A coffee percolator needs a cover that turns back the water spouting from its stem and carries the knob. Taking the pot's rim as zero height: the rim is a ring from 99.6 to 101.6 mm diameter, the stem ends at 5 mm, and the knob's screw, with its washers, hangs 4.6 mm below the cover's inner face and must clear the stem. A separate gripping skirt has to be held permanently inside the cover's edge; its upper band is 101.4 mm across and 5.2 mm high, and its body, 96.4 mm across, hangs from there through the cover's edge into the pot. The knob stands on a 12 mm tube at the centre, clamped by an M4 screw from below through a 12 mm washer, and is pulled with up to 34 N. Steam and boiling water strike the inside. Yearly need: 50,000.

I draw the lid from 0.8 mm aluminium 3003, which is light, forms easily and stands up to steam. The outside is painted and the inside left bare.

It is 103 mm across and 14.3 mm high. That puts the screw head about 9 mm above the pot's rim, 4 mm clear of the stem. The side runs straight up, then turns through a 3.5 mm corner into a shallow dome. The dome flattens over the middle 18 mm, so the 12 mm tube and the washer both seat squarely round the 4.5 mm hole.

The edge is rolled inward to 99 mm diameter. It traps the skirt's band without screws or welds, and the same bead rests on the pot's rim. This undercut cannot leave a drawing die, so the lid is drawn as an open cup, pierced and painted, and its edge is rolled after the skirt is in.

The model, in CadQuery:

```python
"""Lid."""

import math

import cadquery as cq

LID_R, LID_H, LID_SIDE, LID_T = 51.5, 14.3, 9, 0.8
DOME_R, DOME_KNEE, LID_EDGE, LID_TUCK = 170, 29, 3.5, 1.6
SEAM_R = 49.5
SCREW_HOLE_D = 4.5

# Direction square to the sloping part of the lid, from the horizontal
SLOPE = math.atan2(LID_H - LID_SIDE, LID_R - DOME_KNEE)
NORMAL = math.pi / 2 - SLOPE

# Centres of the rounded corners
TUCK_C = (LID_R - LID_TUCK, LID_TUCK)
EDGE_C = (LID_R - LID_EDGE, LID_SIDE - LID_EDGE * math.tan(NORMAL / 2))
DOME_C = (DOME_KNEE - DOME_R * math.tan(SLOPE / 2), LID_H - DOME_R)


def on_arc(centre, radius, angle):
    """The point at an angle on a circle."""
    return (centre[0] + radius * math.cos(angle), centre[1] + radius * math.sin(angle))


profile = (
    cq.Workplane("XZ")
    .moveTo(SEAM_R, 0)
    # outside, from the seam up to the screw hole
    .lineTo(TUCK_C[0], 0)
    .threePointArc(on_arc(TUCK_C, LID_TUCK, -math.pi / 4), (LID_R, TUCK_C[1]))
    .lineTo(LID_R, EDGE_C[1])
    .threePointArc(on_arc(EDGE_C, LID_EDGE, NORMAL / 2), on_arc(EDGE_C, LID_EDGE, NORMAL))
    .lineTo(*on_arc(DOME_C, DOME_R, NORMAL))
    .threePointArc(on_arc(DOME_C, DOME_R, NORMAL + SLOPE / 2), (DOME_C[0], LID_H))
    .lineTo(SCREW_HOLE_D / 2, LID_H)
    # inside, back down to the seam
    .lineTo(SCREW_HOLE_D / 2, LID_H - LID_T)
    .lineTo(DOME_C[0], LID_H - LID_T)
    .threePointArc(
        on_arc(DOME_C, DOME_R - LID_T, NORMAL + SLOPE / 2),
        on_arc(DOME_C, DOME_R - LID_T, NORMAL),
    )
    .lineTo(*on_arc(EDGE_C, LID_EDGE - LID_T, NORMAL))
    .threePointArc(
        on_arc(EDGE_C, LID_EDGE - LID_T, NORMAL / 2),
        (LID_R - LID_T, EDGE_C[1]),
    )
    .lineTo(LID_R - LID_T, TUCK_C[1])
    .threePointArc(on_arc(TUCK_C, LID_TUCK - LID_T, -math.pi / 4), (TUCK_C[0], LID_T))
    .lineTo(SEAM_R, LID_T)
    .close()
)

lid = profile.revolve(360, (0, 0, 0), (0, 1, 0))

result = lid
```
